- Outer upright of a transfer cart's side beam, 60 a year. x is from mid-cart, z from 20 mm below the rail head.
- Carries half the bending from 50 kN at x = 0, between wheels at x = ±785. That is 5 t against the cradle's wall on this side, and half the cradle.
- Bottom flange: top at z = 107, rising at 12° from x = ±579 to a wheel seat's upright leg at x = ±684. The seat's top is at z = 271, out to the end plates at ±1,090.
- M20 nuts on 50 mm square washers stand on the seat at x = ±890, in this part's plane.
- Decks above: underside z = 562; 452 behind x = -630; a dip to 502 around the middle with 50° flanks, meeting 562 at x = ±210.
- Emergency stops, body 84 mm, four M5 screws on an 80 mm square, at (1,003, 416) and (-1,003, 358).
- Indoors, dusty.

The load bends the beam with 50 kN x 1,570 / 4 = 19.6 kN m. Between the wheels I can go down to the flange, which gives 395 mm of depth under the dip. In 10 mm S235 this web alone would see 19.6e6 / (10 x 395² / 6) = 75 MPa, and it has a partner.

The outline follows every neighbour, so that all of them can be welded along its edge. That takes curves, slopes and steps over 2,180 mm, which a laser cuts in one pass. The corner over each seat has a radius of 22 to follow the seat's bend.

The M20 nuts lie in the plate's own plane, so a window of 76 x 50 opens over each. The stops get 85 mm holes. Their M5 threads are tapped after welding, when the frame has finished moving.

The model, in build123d:

```python
"""Outer web, drawn flat: X runs along the cart, Y is the height (the brief's z), and the plate's middle lies at Z = 0."""

import math
from build123d import *

LENGTH = 2200
DECK_Z, LOW_DECK_Z, DECK_T = 570, 460, 8
PLATE_T = 10
STEP_X = -640
DIP_X, DIP_Z, DIP_ANGLE, DIP_R = 200, 510, 50, 10
FLANGE_Z, FLANGE_RISE_X, FLANGE_ANGLE, FLANGE_R = 97, 580, 12, 12
AXLE_X, AXLE_Z = 785, 170
SEAT_OFF = 90
SEAT_T = 10
SEAT_R = 12
SHIM_T = 1  # nominal shims between the wheel seat and the bearing housings bolted to it
WINDOW_W, WINDOW_H = 76, 50
STOP_X, STOP_Z = 1003, (416, 358)
DISH_D = 84
DISH_SCREWS = 80
END_X = LENGTH / 2 - PLATE_T
UNDER_Z, LOW_UNDER_Z = DECK_Z - DECK_T, LOW_DECK_Z - DECK_T
SEAT_Z = AXLE_Z + SEAT_OFF + SHIM_T
SEAT_TOP = SEAT_Z + SEAT_T
LEG_X = AXLE_X - SEAT_OFF - SHIM_T - SEAT_T
FLANGE_TOP = FLANGE_Z + PLATE_T
FOOT_BOLT = 105
SIDES = (-1, 1)


def tan(degrees):
    return math.tan(math.radians(degrees))


def square(pitch):
    return [(x * pitch / 2, y * pitch / 2) for x in SIDES for y in SIDES]


def moved(points, x, y):
    return [(x + a, y + b) for a, b in points]


def outline(points):
    """A closed outline; a third number rounds that corner."""
    with BuildSketch(mode=Mode.PRIVATE) as sketch:
        with BuildLine():
            Polyline(*[p[:2] for p in points], close=True)
        make_face()
        for x, y, radius in (p for p in points if len(p) > 2):
            fillet(sketch.vertices().sort_by_distance((x, y, 0))[0], radius)
    face = sketch.face()
    return face if face.normal_at().Z > 0 else -face


def holes(points, diameter):
    """Round holes in the open sketch."""
    add([Pos(*p) * Face(Wire.make_circle(diameter / 2)) for p in points], mode=Mode.SUBTRACT)


STOPS = [(STOP_X, STOP_Z[0]), (-STOP_X, STOP_Z[1])]
DISH_TAPS = [p for stop in STOPS for p in moved(square(DISH_SCREWS), *stop)]


def web_outline():
    knee = FLANGE_RISE_X - PLATE_T / 2 * tan(FLANGE_ANGLE / 2)
    toe = FLANGE_TOP + (LEG_X - knee) * tan(FLANGE_ANGLE)
    floor = DIP_Z - DECK_T
    dip_foot = DIP_X - (UNDER_Z - DIP_Z) / tan(DIP_ANGLE) + DECK_T * tan(DIP_ANGLE / 2)
    dip_top = dip_foot + (UNDER_Z - floor) / tan(DIP_ANGLE)
    half = [(knee, FLANGE_TOP, FLANGE_R), (LEG_X, toe), (LEG_X, SEAT_TOP, SEAT_R + SEAT_T)]
    for d, z in ((-1, 0), (-1, WINDOW_H), (1, WINDOW_H), (1, 0)):  # window for the housing's nut
        half.append((AXLE_X + FOOT_BOLT + d * WINDOW_W / 2, SEAT_TOP + z) + ((6,) if z else ()))
    half.append((END_X, SEAT_TOP))
    top = [(END_X, UNDER_Z), (dip_top, UNDER_Z), (dip_foot, floor, DIP_R + DECK_T), (-dip_foot, floor, DIP_R + DECK_T), (-dip_top, UNDER_Z),
           (STEP_X + PLATE_T, UNDER_Z), (STEP_X + PLATE_T, LOW_UNDER_Z), (-END_X, LOW_UNDER_Z)]
    return outline(half + top + [(-p[0], *p[1:]) for p in half[::-1]])


with BuildPart() as web:
    with BuildSketch():
        add(web_outline())
        holes(STOPS, DISH_D + 1)
        holes(DISH_TAPS, 5)
    extrude(amount=PLATE_T / 2, both=True)

result = web.part
```
